In a sealant valve, a ground 4 mm stainless needle slides 4.5 mm to open and close. This part guides it and keeps its stem seal in place.

The datum is the bottom of a 9 mm bore in the valve body. Below it lies the seal, an O-ring 4 x 2 in a recess of 7.4 mm diameter, open toward the guide. The 9 mm bore is 12 mm deep; after that comes an M10 x 1 thread, into which a brass gland with a 4.2 mm hole is screwed to clamp the guide. The gland's end face must stop 14 mm from the datum. Sealant at 6.9 bar pushes on the seal from below. There is no lubricant but traces of silicone, and the needle must not be scored. We need 300 a year.

Acetal runs dry on ground stainless steel without scoring it, so the guide is a plain bush turned from acetal bar and reamed.

The bore is 4.08 mm, which gives the needle 0.08 mm of play. The length of 14 mm is 3.5 needle diameters, so the needle can hardly tilt. It is also 2 mm more than the depth of the bore. The gland therefore presses on the guide and not on the body, and the guide is held firmly against the bottom.

There its flat end closes the seal's recess. The sealant pushes the O-ring against it with 0.69 MPa x 30 mm² = 21 N, which the gland takes.

The outside is 8.9 mm, an easy fit in the 9 mm bore, with a short taper to 8.3 mm at the inner end to lead it in. When the seal is changed, needle and gland come out first, then the guide.

The part in CadQuery (millimetres):

```python
"""Needle guide. Guides the stem and shuts its O-ring in."""

import cadquery as cq

NEEDLE_D = 4
GUIDE_AT = 22
GLAND_AT = 36

bore, length = NEEDLE_D + 0.08, GLAND_AT - GUIDE_AT
profile = [(bore, 0), (8.3, 0), (8.9, 0.3), (8.9, length), (bore, length)]

guide = (
    cq.Workplane("XZ")
    .polyline([(d / 2, z) for d, z in profile])
    .close()
    .revolve(360, (0, 0), (0, 1))
)

result = guide
```
